A robot's wheel gearbox needs a lid that carries the motor outside and one end of every gear axis inside; 40,000 are made a year. With the wheel shaft as origin and z = 0 on the joint with the case, positive into it, the lid holds a sintered bush 4 x 8 x 4 at (0, 0), and grips two steel pins, 2 x 18 and starting at z -3.3, at (-3.25, 19) and (-12.42, 8.42), whose gears begin at z 0.5 and 3.8. A size 130 motor at (10.5, 19) has a 6.1 mm nose and M2 holes 6 above and below it, and needs a face no deeper than z -2; the case has screw bosses at (16.5, 4), (-15, -8) and (-17.5, 24.5). A child's push on the wheel loads the bush with 62 N, and stall loads a pin with up to about 12 N.

The gears run well only if the axes keep their distances under load, so the lid is moulded in polyamide with 30% glass, and one mould half forms the bush seat and both pin seats together.

The plate is 1.8 thick, which leaves most of the motor's shaft for its pinion. That is too thin to hold the bush, so a boss 11.4 across reaches outward to z -5.2 and gives it 3.7 mm of seat below the lead-in, with a closed end behind. The bore is 7.93 for a press fit.

The pins press into bores of 1.98. Bosses on both faces lengthen their grip to 3.3 and 6.6 mm below the lead-in, since the pins stand out a long way. The inner bosses end 0.2 below the gears and so set their end play. The motor's nose enters a 6.2 mm hole, which centres it, and two screws pass through 2.2 mm holes. Three ears take the case's screws.

The model, in CadQuery:

```python
"""Gearbox lid."""

import math
import cadquery as cq

DRAFT = 1
CLEAR = 2.4
BOSS_D = 4.8
MODULE = 0.5
SHIFT = 0.3
MOTOR_TEETH, PINION_TEETH, FIRST_TEETH, SECOND_TEETH, OUTPUT_TEETH = 11, 12, 44, 44, 48
BOX_ROOM, BOX_FLOOR, BOX_WALL, GEAR_ROOM = 13.2, 1.8, 1.5, 0.9
BOX_H = BOX_ROOM + BOX_FLOOR
BOX_SCREWS = [(16.5, 4), (-15, -8), (-17.5, 24.5)]  # the case's screw bosses
FIRST_Z = 0.5
SECOND_Z = 3.8
END_PLAY = 0.2
PIN_D = 2
PIN_Z = -3.3
PIN_BOSS_D = 4.2
BUSH_D, BUSH_L, BUSH_BOSS_D, BUSH_LIP, BUSH_PRESS = 8, 4, 11.4, 1.2, 0.07
MOTOR_AT = (10.5, 19)
MOTOR_BOSS_D = 6.1
MOTOR_HOLES = [(0, -6), (0, 6)]


def polar(radius, angle, centre=(0, 0)):
    return (centre[0] + radius * math.cos(math.radians(angle)), centre[1] + radius * math.sin(math.radians(angle)))


def centres(teeth, pinion=PINION_TEETH):
    return MODULE * (pinion + teeth) / 2


def bearing(a, b):
    return math.degrees(math.atan2(b[1] - a[1], b[0] - a[0]))


FIRST_AT = (MOTOR_AT[0] - centres(FIRST_TEETH, MOTOR_TEETH), MOTOR_AT[1])
_reach, _last = math.hypot(*FIRST_AT), centres(OUTPUT_TEETH)
SECOND_AT = polar(_last, bearing((0, 0), FIRST_AT) + math.degrees(math.acos((_reach**2 + _last**2 - centres(SECOND_TEETH) ** 2) / (2 * _reach * _last))))


def slope(length, angle=DRAFT):
    return abs(length) * math.tan(math.radians(angle))


def cone(at, d, root, tip, draft=DRAFT):
    """A round boss from height root to tip, where it is d across; it widens toward the root by its draft."""
    return cq.Solid.makeCone(
        d / 2 + slope(tip - root, draft),
        d / 2,
        abs(tip - root),
        cq.Vector(at[0], at[1], root),
        cq.Vector(0, 0, math.copysign(1, tip - root)),
    )


def bore(body, at, d, mouth, floor, lead):
    """A cored hole, d across at its floor, with a lead-in chamfer at its mouth."""
    hole = cq.Workplane("XY", origin=(0, 0, mouth)).pushPoints([at]).circle(d / 2).extrude(floor - mouth)
    return body.cut(hole).cut(cone(at, d, mouth, mouth + math.copysign(lead, floor - mouth), 45))


def belt(circles, grow=0):
    """The outline of a belt round these circles (x, y, radius; anticlockwise)."""
    circles = [((x, y), r + grow) for x, y, r in circles]
    following = circles[1:] + circles[:1]
    normals = [bearing(a, b) - math.degrees(math.acos((r - s) / math.dist(a, b))) for (a, r), (b, s) in zip(circles, following)]
    outline = cq.Workplane("XY").moveTo(*polar(circles[0][1], normals[-1], circles[0][0]))
    for k, (a, r) in enumerate(circles):
        start, end = normals[k - 1], normals[k]
        if k:
            outline = outline.lineTo(*polar(r, start, a))
        outline = outline.threePointArc(polar(r, start + (end - start) % 360 / 2, a), polar(r, end, a))
    return outline.close()


def tip_radius(teeth):
    return MODULE * (teeth / 2 + 1 + (SHIFT if teeth <= PINION_TEETH else -SHIFT))


def box_outline(grow):
    wheels = [((0, 0), OUTPUT_TEETH), (FIRST_AT, FIRST_TEETH), (SECOND_AT, SECOND_TEETH)]
    circles = [(*at, tip_radius(teeth) + GEAR_ROOM) for at, teeth in wheels]
    return belt([circles[0], (MOTOR_AT[0], MOTOR_AT[1] + 3, 6), *circles[1:]], grow)


screw_bosses = cq.Workplane("XY").pushPoints(BOX_SCREWS).circle(BOSS_D / 2 + slope(BOX_H)).extrude(-BOX_FLOOR)
lid = box_outline(BOX_WALL).extrude(-BOX_FLOOR).union(screw_bosses)

for at, top in ((FIRST_AT, FIRST_Z - END_PLAY), (SECOND_AT, SECOND_Z - END_PLAY)):
    lid = lid.union(cone(at, PIN_BOSS_D, 0, top))
    lid = lid.union(cone(at, PIN_BOSS_D, -BOX_FLOOR, PIN_Z - BUSH_LIP))
    lid = bore(lid, at, PIN_D - 0.02, top, PIN_Z, lead=0.3)

lid = lid.union(cone((0, 0), BUSH_BOSS_D, -BOX_FLOOR, -BUSH_L - BUSH_LIP))
lid = bore(lid, (0, 0), BUSH_D - BUSH_PRESS, 0, -BUSH_L, lead=0.3)  # sintered bush 4 x 8 x 4
lid = lid.cut(cq.Workplane("XY").pushPoints(BOX_SCREWS).circle(CLEAR / 2).extrude(-BOX_FLOOR))
lid = bore(lid, MOTOR_AT, MOTOR_BOSS_D + 0.1, -BOX_FLOOR, 0, lead=0.3)  # front of a 130 motor
lid = lid.cut(cq.Workplane("XY", origin=(*MOTOR_AT, 0)).pushPoints(MOTOR_HOLES).circle(2.2 / 2).extrude(-BOX_FLOOR))

result = lid
```
